Two parallel 12 mm steel plates carry a lifting mechanism, and a pair of bars must hold them 250 mm apart, inner face to inner face, with their bores in line. Each plate has a 20 mm bore for each bar. When a turntable above brakes, the plates are pushed along their length in opposite directions with up to 1.5 kN, shared by the two bars. Round the axis of the tighter bar, a guide rod that slides up and down beside it leaves 22.5 mm of room, and a camera mount 27 mm. The mechanism is assembled from outside the plates, in a dry hall, and weight counts; 600 bars are needed a year.

The bar has two jobs: its shoulders set the distance and its spigots set the alignment. Both come off the lathe on one axis, so I turn it from 40 mm 6061 bar and anodise it. In steel it would weigh about 1.6 kg more.

Each bar sees 0.75 kN across a 250 span, so 0.75 x 125 = 94 N m at each end. The shoulder, 40 across, resists that as long as the clamping force exceeds 94 / 0.02 = 4.7 kN, which an M10 screw gives with ease. Its thread is 30 deep, because aluminium needs the length.

The spigots are 0.03 under 20 and 11 long. They end 1 mm short of the plate's outer face, so the screw's washer clamps the plate and not the spigot. That washer must be 28 across and 4 thick: a plain M10 one is 20 across and would sink into the bore. Both ends are alike, and the bar fits either way round.

CAD program (CadQuery, mm):

```python
"""Cross bar. Its shoulders set the cheeks' distance, and its spigots bring their bores in line."""

import cadquery as cq

CHEEK_X = 125
CHEEK_T = 12
BAR_D = 40
BAR_SPIGOT = 20
BAR_TIP = CHEEK_X + CHEEK_T - 1
BAR_THREAD = 30
THREAD_PITCH = {3: 0.5, 4: 0.7, 5: 0.8, 6: 1.0, 8: 1.25, 10: 1.5}
LEAD_IN = 0.5


def blind_thread(body, face, size, depth):
    """A blind tapped hole on the z axis, down from the selected face."""
    core = round(size - THREAD_PITCH[size], 1)
    body = body.faces(face).workplane(origin=(0, 0, 0)).hole(size, depth)
    return body.faces(face).workplane(origin=(0, 0, 0)).hole(core, depth + 3 * THREAD_PITCH[size])


def turned(*profile):
    """A solid of revolution about z from corners (diameter, z)."""
    return (
        cq.Workplane("XZ")
        .polyline([(d / 2, z) for d, z in profile])
        .close()
        .revolve(360, (0, 0, 0), (0, 1, 0))
    )


RUNNING = -0.03

spigot, tip = BAR_SPIGOT + RUNNING, BAR_TIP
end = [(BAR_D, CHEEK_X), (spigot, CHEEK_X), (spigot, tip - LEAD_IN), (spigot - 2 * LEAD_IN, tip), (0, tip)]
bar = turned(*[(d, -z) for d, z in end[::-1]], *end)
for face in (">Z", "<Z"):
    bar = blind_thread(bar, face, 10, BAR_THREAD)

result = bar
```
